Please design the support for the pilot's camera on the nose of a spray drone.

The nose is a flat upright wall, 102 mm wide. Take its middle, at the height of the arms, as the datum. The flat runs from 30 mm below that to 24 mm above. Two M3 screws pass through the wall at 24 mm either side and 15 mm down, with nuts inside. The camera's cable enters through a 10 mm hole, 12 mm up.

The camera weighs 66 g and is 99 mm wide and 29 mm high. Its underside is 3 mm below the datum and has two M3 threads, 24 mm either side and 15 mm out from the wall. Its body reaches from 3 to 26 mm out.

Expect rotor vibration, spray and washing. We build 3,000 a year.

Everything the camera needs is two faces at right angles, so this is an angle of 1.52 mm 5052-H32 sheet, laser-cut, bent once and anodised against fertiliser. At 3,000 a year it needs no tool of its own.

The upright leg hangs below the shelf. The wall behind the camera stays free for the cable hole, and a driver reaches the wall screws from the front, under the camera.

The shelf reaches 22 mm out, which leaves 7 mm from the hole centres to its edge; the upright leg ends 7 mm below its own holes. A width of 70 mm leaves 11 mm beside them. The inside bend radius is 2 mm, so that this alloy bends without cracking.

Strength is no issue: ten times the camera's weight, 6.5 N at 14.5 mm, gives 94 N mm on a section of 27 mm³, about 3.5 MPa.

The model, in build123d:

```python
"""Camera bracket. An angle on the nose: y up, z forward"""

import math
from build123d import *

SHEET_T = 1.52
CAMERA_SHELF, CAMERA_SCREW_X, CAMERA_SCREW_OUT, NOSE_SCREW_Z = -3, 24, 15, -15
Y = Vector(0, 1, 0)
Z = Vector(0, 0, 1)
CUT = Mode.SUBTRACT


def outline(points, radius=0):
    """A face through corners (x, y) or (x, y, radius)."""
    corners, ends = [Vector(p[0], p[1]) for p in points], []
    for k, (c, p) in enumerate(zip(corners, points)):
        r = p[2] if len(p) > 2 else radius
        a, b = (corners[k - 1] - c).normalized(), (corners[(k + 1) % len(corners)] - c).normalized()
        half = math.radians(a.get_angle(b)) / 2
        ends.append((c + a * (r / math.tan(half)), c + (a + b).normalized() * (r / math.sin(half) - r), c + b * (r / math.tan(half))) if r else (c,))
    edges = []
    for last, this in zip(ends[-1:] + ends, ends):
        if (last[-1] - this[0]).length > 1e-6:
            edges.append(Edge.make_line(last[-1], this[0]))
        if len(this) > 1:
            edges.append(Edge.make_three_point_arc(*this))
    face = Face(Wire(edges))
    return face if face.normal_at().Z > 0 else -face


def prism(plane, face, depth, draft=0):
    """An extrusion whose walls lean in by the draft, or out if that is negative."""
    way = plane.z_dir * math.copysign(1, depth)
    solid = Solid.extrude(plane * face, way * abs(depth))
    if draft:
        walls = [f for f in solid.faces() if abs(f.normal_at().dot(way)) < 0.01]
        solid = solid.draft(walls, Plane(plane.origin, z_dir=way), draft)
    return solid


def rod(at, along, d, length, draft=0):
    plane = Plane(Vector(at), z_dir=Vector(along))
    if draft:
        return Solid.make_cone(d / 2, d / 2 - length * math.tan(math.radians(draft)), length, plane)
    return Solid.make_cylinder(d / 2, length, plane)


def pad(plane, face, depth, draft=0, both=False, mode=Mode.ADD):
    solid = prism(plane, face, depth, draft)
    add(solid.fuse(prism(plane, face, -depth, draft)) if both else solid, mode=mode)


def boss(places, along, d, length, draft=0, mode=Mode.ADD):
    add([rod(at, along, d, length, draft) for at in places], mode=mode)


def bore(places, along, d, depth, draft=0):
    boss(places, along, d, depth, draft, CUT)


def across(x):
    """The plane at x, with y to the right and z up."""
    return Plane.YZ.offset(x)


BRACKET_W, BRACKET_DOWN, BRACKET_OUT, BRACKET_R = 70, -22, 22, 2

under = CAMERA_SHELF - SHEET_T
section = ((BRACKET_DOWN, 0), (CAMERA_SHELF, 0, BRACKET_R + SHEET_T), (CAMERA_SHELF, BRACKET_OUT), (under, BRACKET_OUT), (under, SHEET_T, BRACKET_R), (BRACKET_DOWN, SHEET_T))
with BuildPart() as bracket:
    pad(across(-BRACKET_W / 2), outline(section), BRACKET_W)
    bore([(s * CAMERA_SCREW_X, NOSE_SCREW_Z, 0) for s in (1, -1)], Z, 3.4, SHEET_T)
    bore([(s * CAMERA_SCREW_X, under, CAMERA_SCREW_OUT) for s in (1, -1)], Y, 3.4, SHEET_T)

result = bracket.part
```
